Under the upper body of a delivery robot, 390 × 440 mm with 65 mm corners, this cover hides the deck's edge and leaves a slot for a laser scanner, which stands 110 mm ahead of the centre and needs a free view of 270°. From the deck's underside and the robot's centre (y to the rear, z up), the base's shell ends at z −36 at front and back and rises to z −33.7 at mid-length, the view must be free up to z −9, and the panels above begin at z 19.6; the deck has 4.5 mm screw holes at (±110, −170) and (±170, 40). Pillars of 14 mm pass at (±138, −45), where each hides about 5° of the scanner's view, and at (±120, 145), two 40 mm cable grommets lie at (±70, 110) and must be hidden, and a depth camera, 60 mm wide, hangs down from y −203.6 to −164; the cover carries only itself, indoors, and 1,000 a year are made.

One ABS moulding does both jobs: a shallow tray round the deck, and a hollow neck below it that closes the slot where the scanner does not look. It is drawn downward off its core, with 3 mm walls and 0.6° of draft on the outside, 2° on the neck's flanks.

The tray's floor lies at z −9, the top of the free view. The neck is a wedge that starts 70 mm ahead of the centre, 70 mm wide before its corners are rounded, and reaches the full width at y 140. Seen from the scanner, its flanks lie more than 45° behind the sideways line, so they stay out of the 270°. It ends 3 mm above the base's rear edge and 1.55 mm above its rim where the flanks cross it, for the base's top rises toward the middle. The cables rise inside the neck through 46 mm holes.

Pillars get 15 mm holes and the camera a 62 × 42 mm opening. Four bosses with M4 inserts meet the deck from below, so the screws are hidden. The tray's lower edge is rounded 2 mm.

CAD program (build123d, mm):

```python
"""Collar. Here z counts from the floor: the deck's underside is z = 276."""

import math
from build123d import *

WIDTH, DEPTH, CORNER = 390, 440, 65
SIDE, BACK = WIDTH / 2, DEPTH / 2
WALL = 3
DRAFT = 0.6
LEAN = math.tan(math.radians(DRAFT))
NECK_Z, COLLAR_Z, COLLAR_TOP = 243, 267, 295
NECK_NOSE, NECK_END = (35, -70), 140  # the wedge behind the scanner that closes the gap
COLLAR_EDGE = 2


def pair(x, *rest):
    return [(-x, *rest), (x, *rest)]


UP = (0, 0, 1)
DOWN = (0, 0, -1)
RIGHT = (1, 0, 0)
AFT = (0, 1, 0)
BOSS_D = 10.5
INSERT_D = 5.6
INSERT_L = 5
GROMMET_HOLE = 40
DECK_Z = 276
PILLARS = pair(138, -45) + pair(120, 145)
PILLAR_D = 14
CABLE_WAYS = pair(70, 110)
COLLAR_SCREWS = pair(110, -170) + pair(170, 40)
DEPTH_EYE = (0, -202, 262)
STANDING = (Align.CENTER, Align.CENTER, Align.MIN)


def facing(point, way, across=None):
    """The place at point whose z runs along way."""
    return Plane(point, x_dir=across or (AFT if abs(way[0]) > 0.9 else RIGHT), z_dir=way).location


def studs(points, way, d, length, mode=Mode.ADD):
    with Locations(*[facing(p, way) for p in points]):
        Cylinder(d / 2, length, align=STANDING, mode=mode)


def holes(points, way, d, depth):
    studs(points, way, d, depth, Mode.SUBTRACT)


def cones(points, way, d0, d1, length, mode=Mode.ADD):
    with Locations(*[facing(p, way) for p in points]):
        Cone(d0 / 2, d1 / 2, length, align=STANDING, mode=mode)


def figure(points, plane=Plane.XY):
    """A face through corners (u, v) or (u, v, radius) on a plane."""
    with BuildSketch() as sketch:
        corners = [p[:2] for p in points]
        turning = sum(a[0] * b[1] - a[1] * b[0] for a, b in zip(corners, corners[1:] + corners[:1]))
        Polygon(*(corners if turning > 0 else corners[::-1]), align=None)
        for u, v, radius in (p for p in points if len(p) == 3):
            fillet(sketch.vertices().sort_by_distance((u, v, 0))[0], radius)
    return plane * sketch.sketch.face()


def both_sides(half):
    """The corners of a symmetric figure from those of its right half."""
    return [*half, *[(-p[0], *p[1:]) for p in half[::-1]]]


def rounded(w, h, r, place):
    with BuildSketch() as sketch:
        RectangleRounded(w, h, r)
    return place * sketch.sketch.face()


def plan(inset, z):
    """The robot's outline in plan."""
    return rounded(WIDTH - 2 * inset, DEPTH - 2 * inset, CORNER - inset, Pos(0, 0, z))


def bosses(points, way, length, within=None, d=BOSS_D, bore=INSERT_D, depth=INSERT_L + 1):
    """Drafted, cored screw bosses from their end faces along way, trimmed to the solid within."""
    with BuildPart() as pins:
        cones(points, way, d, d + 2 * LEAN * length, length)
        cones(points, way, bore - 0.05, bore - 2 * LEAN * length, length, Mode.SUBTRACT)
        if within:
            add(within, mode=Mode.INTERSECT)
    add(pins.part)
    holes(points, way, bore, depth)


def collar_body(inset=0, top=COLLAR_TOP):
    nose_x, nose_y = NECK_NOSE
    slope = (SIDE - nose_x) / (NECK_END - nose_y)
    flank = lambda y: nose_x + slope * (y - nose_y) - inset * math.hypot(1, slope)
    gap = figure(both_sides([(WIDTH, -DEPTH), (WIDTH, BACK), (flank(BACK), BACK), (flank(nose_y + inset), nose_y + inset, 25 - inset)]), Plane.XY.offset(NECK_Z - 1))
    with BuildPart() as body:
        extrude(plan(inset - (top - COLLAR_TOP) * LEAN, top), amount=NECK_Z + inset - top, taper=DRAFT)
        extrude(gap, amount=COLLAR_Z + inset - NECK_Z + 1, taper=2, mode=Mode.SUBTRACT)
        if not inset:
            walls = [f for f in body.faces() if f.bounding_box().max.Z > top - 1]
            fillet([e for f in walls for e in f.edges().filter_by(Plane.XY) if abs(e.center().Z - COLLAR_Z) < 0.1], COLLAR_EDGE)
    return body.part


with BuildPart() as collar:
    add(collar_body())
    add(collar_body(WALL, COLLAR_TOP + 1), mode=Mode.SUBTRACT)
    bosses([(x, y, DECK_Z) for x, y in COLLAR_SCREWS], DOWN, DECK_Z - COLLAR_Z - 2)
    holes([(x, y, NECK_Z) for x, y in PILLARS], UP, PILLAR_D + 1, 30)
    holes([(x, y, NECK_Z) for x, y in CABLE_WAYS], UP, GROMMET_HOLE + 6, WALL)
    extrude(rounded(62, 42, 2, Pos(0, DEPTH_EYE[1] + 18, COLLAR_Z)), amount=WALL, mode=Mode.SUBTRACT)  # for the depth camera

result = collar.part
```
